This is the visible back of a pocket quadcopter. 200,000 a year, dropped often. Datum: ground z = 0, centre line x = 0, nose to −y; mm.

- Sits on a frame rim at z = 41, y −59.1 to 56.5. Half-widths: 25 at y = −45, 26.5 at −29, 15.2 from −15 to 25, 13.8 at 50. Inner faces of the rim's walls at x = ±14.1, y 6 to 12, can locate it.
- Between y = −29 and −15 the rim is open at the sides: the front arms swing there, the tops of their roots at z = 40.6. The shell must cover the roots, out to 27.2 at y = −12 and back in to 15.2 at 1.5; behind that slant the folded arms rise to z = 43.
- Three 1.7 × 5 screws from below; their seats meet it at (±10, −27.5, 44) and (0, 49.5, 39).
- Arm trunnions, 7 across, at (±22, −19.5), z 40.6 to 43, push 3 N sideways; wires leave them inward.
- Power button at (0, 4), flush at z = 48.7: head 6.9 × 1.2, stem 2, stroke 0.25. A 2 × 1 O-ring on the stem must meet a stop at z = 44.
- Camera stubs, 3 across, on the axis y = −44.5, z = 24.5, reaching x = ±13.6, must be kept down.
- Wires reach z = 47.1 at y −24 to −15.
- Folded rotor blades pass at z = 50 behind y = −4.
- Let warm air out.

A shell with a visible skin and many seats inside suits moulding in ABS, with a 1 mm wall. Its sides lean 9 to 22°, so they leave the mould easily, and the crowned back stays below the folded blades.

Everything that must be held down is held by something hanging from the roof. Two bosses take the trunnions in 7.2 mm sockets with a slot inward for the wires. Two long fingers reach down over the camera's stubs. Three bosses take the screws, so no screw shows on top. Small tongues at y = 6 to 12 drop inside the frame's walls and stop the long sides from spreading.

The button has a recess, a ledge and a guide, whose lower end at z = 44 stops the O-ring.

Air leaves through nine openings in a shallow scoop on the forehead. The scoop's rear wall slopes at 45°, so the openings can be formed in the mould's own direction, without a slide.

The eyes on the nose are shallow, because their side leans only 14°. With the same plans, a dish 0.2 deep and a dome rising 0.25 from its floor would have flanks at 25 to 27° to that side, and each would catch the mould by 0.1 mm. So the dish is 0.08 deep and the dome rises 0.1. Their flanks lie at 10 to 11° to the side, which leaves over 2.5° of draft.

The model, in build123d:

```python
"""Top shell."""

import math
from functools import cache
from build123d import *

WALL = 1.0
DRAFT = 0.6
COVE = 0.5
PLAY = 0.15  # between mouldings that slide on each other
CUT = Mode.SUBTRACT
FOLD_X = 22
FRONT_Y = -19.5
FRONT_Z = 33.5
CAMERA_Y = -44.5
CAMERA_Z = 24.5
BODY_PILOT = 1.35
BODY_BOSS = 3.6
BODY_SCREW_L = 5
PILOT_L = BODY_SCREW_L - WALL + 0.6
ROOT_H = 7.1
TRUNNION_D = 7
DECK = 28.5
HIGH_SEAM = FRONT_Z + ROOT_H + 0.4
WAIST = 15.4
HEAD_PLAN = [(8.5, -59.1, 16), (16, -56.4, 6), (25, -45.3, 5), (26.4, -32, 30)]
TUB_PLAN = [(15.2, 25, 30), (13.8, 50, 6), (9, 56.5, 6)]
SHOULDER, NECK = (27.2, -12, 3.5), (15.2, 1.5, 3)
TOP_PLAN = [*HEAD_PLAN, SHOULDER, NECK, *TUB_PLAN]
TOP_LEAN = [14, 14, 14, 10, 9, 12, 22, 20, 20, 20]  # of each side, from the nose's to the tail's
RIDGE = [(-63, 42.2), (-55, 46.3), (-46, 48.8), (-35, 50), (-22, 50.3), (-10, 49.9), (4, 48.8), (25, 46.9), (45, 45.1), (60, 43.8)]  # y, z
CROWN_R, CREASE_R = 170, 1.2
SCOOP_W, SCOOP_FRONT, SCOOP_BACK, SCOOP_Z = 25, -42, -33.4, 47.9
VENTS, VENT_PITCH, VENT_W, VENT_L = 9, 2.9, 1.7, 2
EYE_AT, EYE_LONG, EYE_HIGH = (21.4, -48.8, 43.7), 7, 3.8
BUTTON_Y, BUTTON_D, BUTTON_TOP = 4, 6.9, 48.7
BUTTON_T = 1.2
STEM_D = 2
BUTTON_STROKE = 0.25
LEDGE_Z, GUIDE_Z = BUTTON_TOP - BUTTON_T - BUTTON_STROKE - 0.3, 44
KNOB_X = 15.2
NECK_Y = -27.5
TOP_SCREWS = [(10, NECK_Y, HIGH_SEAM + 3), (-10, NECK_Y, HIGH_SEAM + 3), (0, 49.5, HIGH_SEAM - 2)]
STUB_D = 3
SEAT_D = STUB_D + 0.1
SEAT_END = KNOB_X - 1.4


def both(half):
    """The whole of a symmetric plan, anticlockwise, from its left half."""
    return [*half, *[(-p[0], *p[1:]) for p in reversed(half)]]


def pair(x, y):
    return [(x, y), (-x, y)]


def oblong(x0, x1, y0, y1, r=0):
    (x0, x1), (y0, y1) = sorted((x0, x1)), sorted((y0, y1))
    return [(x0, y0, r), (x1, y0, r), (x1, y1, r), (x0, y1, r)]


def sided(corners, side):
    """The corners as they are (1), or mirrored to the right side (-1)."""
    return corners if side > 0 else [(-p[0], *p[1:]) for p in reversed(corners)]


def tan(degrees):
    return math.tan(math.radians(degrees))


def outline(corners, z=0, inset=0):
    """A face at height z through corners (x, y, radius), anticlockwise. Its sides move in by inset: one number, or one for the side that leads to each corner."""
    n, edges, ends = len(corners), [], []
    insets = inset if isinstance(inset, list) else [inset] * n
    spots = [Vector(c[0], c[1], z) for c in corners]
    for k, spot in enumerate(spots):
        a, b = (spot - spots[k - 1]).normalized(), (spots[(k + 1) % n] - spot).normalized()
        turn, before, after = a.cross(b).Z, insets[k], insets[(k + 1) % n]
        spot = spot + (b * before - a * after) / turn
        if len(corners[k]) < 3 or not corners[k][2]:
            ends.append((spot, spot))
            continue
        radius = max(corners[k][2] - math.copysign(1, turn) * (before + after) / 2, 0.3)
        half = math.acos(a.dot(b)) / 2
        ends.append((spot - a * radius * math.tan(half), spot + (b - a).normalized() * radius * (1 / math.cos(half) - 1), spot + b * radius * math.tan(half)))
    for k, end in enumerate(ends):
        edges += [Edge.make_line(ends[k - 1][-1], end[0]), *([Edge.make_three_point_arc(*end)] if len(end) == 3 else [])]
    return Face(Wire(edges))


def pad(corners, z0, z1, draft=DRAFT, inset=0, mode=Mode.ADD):
    """An extrusion that has its outline at z0 and narrows toward z1."""
    if not draft:
        return extrude(outline(corners, z0, inset), z1 - z0, dir=(0, 0, 1), mode=mode)
    return loft([outline(corners, z0, inset), outline(corners, z1, inset + abs(z1 - z0) * tan(draft))], ruled=True, mode=mode)


def boss(spots, z0, z1, d, draft=DRAFT, mode=Mode.ADD):
    """Round bosses or holes, d across at z0, that narrow toward z1."""
    height, solids = abs(z1 - z0), []
    for x, y in spots:
        plane = Plane((x, y, z0), x_dir=(0.6, 0.8, 0), z_dir=(0, 0, z1 - z0))
        solids.append(Solid.make_cone(d / 2, d / 2 - height * tan(draft), height, plane) if draft else Solid.make_cylinder(d / 2, height, plane))
    add(solids, mode=mode)


def hole(spots, z0, z1, d, draft=0):
    boss(spots, z0, z1, d, draft, CUT)


def bar(start, way, d, length, mode=Mode.ADD):
    add(Solid.make_cylinder(d / 2, length, Plane(start, z_dir=way)), mode=mode)


def across(profile, x0, x1, mode=Mode.ADD):
    """A side profile (y, z, radius), extruded from x0 to x1."""
    return extrude(Plane.YZ * outline(profile, x0), x1 - x0, dir=(1, 0, 0), mode=mode)


@cache
def canopy(wall=0):
    """The top shell's skin, moved in by wall: leaning sides under a crowned back."""
    leans = [*TOP_LEAN, *TOP_LEAN[-2:0:-1]]
    with BuildPart() as back:
        with BuildSketch(Plane.YZ):
            with BuildLine():
                ridge = Spline([(y, z - wall * (1.1 if y < -50 else 1)) for y, z in RIDGE])
                Polyline(ridge @ 1, (RIDGE[-1][0], DECK), (RIDGE[0][0], DECK), ridge @ 0)
            make_face()
        axis = Axis((0, 0, BUTTON_TOP - CROWN_R), (0, 1, 0))
        crowned = revolve(axis=axis, revolution_arc=24, mode=Mode.PRIVATE).rotate(axis, -12)
        loft([outline(both(TOP_PLAN), z, [wall / math.cos(math.radians(a)) + (z - HIGH_SEAM) * tan(a) for a in leans]) for z in (HIGH_SEAM - wall, 51)], ruled=True)
        add(crowned, mode=Mode.INTERSECT)
        if wall in (0, WALL):
            fillet(max(back.faces().filter_by(lambda f: f.center().Z > HIGH_SEAM + 1), key=lambda f: f.area).edges(), COVE if wall else CREASE_R)
    return back.part


def scoop(grow=0):
    """Side profile of the air scoop on the forehead."""
    return [(SCOOP_FRONT - 4, SCOOP_Z + 1.9 - grow), (SCOOP_BACK - VENT_L, SCOOP_Z - grow), (SCOOP_BACK + grow * 1.2, SCOOP_Z + VENT_L - grow),
            (SCOOP_BACK + grow * 1.2, 52), (SCOOP_FRONT - 4, 52)]


roof, socket = 51, FRONT_Z + ROOT_H + PLAY
with BuildPart() as inside:
    across(scoop(WALL), -SCOOP_W / 2 - WALL, SCOOP_W / 2 + WALL)
    boss([(0, BUTTON_Y)], LEDGE_Z - 1.1, roof, BUTTON_D + 2.4, -DRAFT)
    boss([(0, BUTTON_Y)], GUIDE_Z, LEDGE_Z, STEM_D + 2.7, -DRAFT)
    for x, y, z in TOP_SCREWS:
        boss([(x, y)], z, roof, BODY_BOSS, -DRAFT)
    boss(pair(FOLD_X, FRONT_Y), socket, roof, TRUNNION_D + 2.2, -DRAFT)
    for side in (1, -1):
        pad(sided(oblong(FOLD_X, SHOULDER[0], FRONT_Y - 3.9, FRONT_Y + 3.9), side), HIGH_SEAM, roof, -DRAFT)
        # fingers that hold the camera's stubs down
        pad(sided(oblong(SEAT_END - 1.6, SEAT_END - 0.15, CAMERA_Y - 1.45, CAMERA_Y + 1.45), side), CAMERA_Z + 0.9, roof, -DRAFT)
        # tongues that locate the shell in the frame
        pad(sided(oblong(WAIST - 2.35, WAIST - 1.4, 6, 12), side), HIGH_SEAM - 1.5, roof, -DRAFT)
        pad(sided(oblong(WAIST - 1.6, WAIST, 6, 12), side), HIGH_SEAM, roof, -DRAFT)
    bar((-KNOB_X, CAMERA_Y, CAMERA_Z), (1, 0, 0), SEAT_D, 2 * KNOB_X, CUT)
    add(canopy(WALL / 2) + Solid.make_box(80, 140, HIGH_SEAM - CAMERA_Z, Plane((-40, -70, CAMERA_Z))), mode=Mode.INTERSECT)
with BuildPart() as shell:
    add(canopy())
    add(canopy(WALL), mode=CUT)
    add(inside.part)
    across(scoop(), -SCOOP_W / 2, SCOOP_W / 2, CUT)
    with BuildSketch(Plane.XY.offset(SCOOP_Z - 2)):
        with Locations((0, SCOOP_BACK - VENT_L / 2)), GridLocations(VENT_PITCH, 1, VENTS, 1):
            Rectangle(VENT_W, VENT_L - 0.2)
    extrude(amount=5, mode=CUT)
    hole([(0, BUTTON_Y)], LEDGE_Z, roof, BUTTON_D + 0.3, -DRAFT)
    hole([(0, BUTTON_Y)], LEDGE_Z, GUIDE_Z, STEM_D + 0.5, -DRAFT)
    for x, y, z in TOP_SCREWS:
        hole([(x, y)], z, z + PILOT_L, BODY_PILOT)
    for side in (1, -1):
        with BuildPart(mode=Mode.PRIVATE) as seat:
            boss([(side * FOLD_X, FRONT_Y)], socket, roof, TRUNNION_D + 0.2)
            pad(sided(oblong(FOLD_X - 5, FOLD_X, FRONT_Y - 1.3, FRONT_Y + 1.3), side), socket, roof)  # the motor leads leave here
            add(canopy(WALL - 0.05), mode=Mode.INTERSECT)
        add(seat.part, mode=CUT)
        # the oval eye at each corner of the nose: a dish round a low dome, with flanks flatter than the side's lean, so that they leave the mould
        (x0, y0, _), (x1, y1, _) = HEAD_PLAN[1:3]
        along = Vector(side * (x1 - x0), y1 - y0).normalized()
        normal = Vector(side * along.Y, -side * along.X, tan(TOP_LEAN[2])).normalized()
        facet = Plane((side * x0, y0, HIGH_SEAM), x_dir=along, z_dir=normal)
        facet = facet.shift_origin(Vector(side * EYE_AT[0], *EYE_AT[1:]).project_to_plane(facet))
        loft([Face(Wire.make_ellipse(EYE_LONG / 2 - d, EYE_HIGH / 2 - d, facet.offset(h))) for d, h in ((-0.1, 0.02), (0.4, -0.08))], ruled=True, mode=CUT)
        add(Solid.make_cone(1.25, 0.6, 0.12, facet.offset(-0.1)))

result = shell.part
```
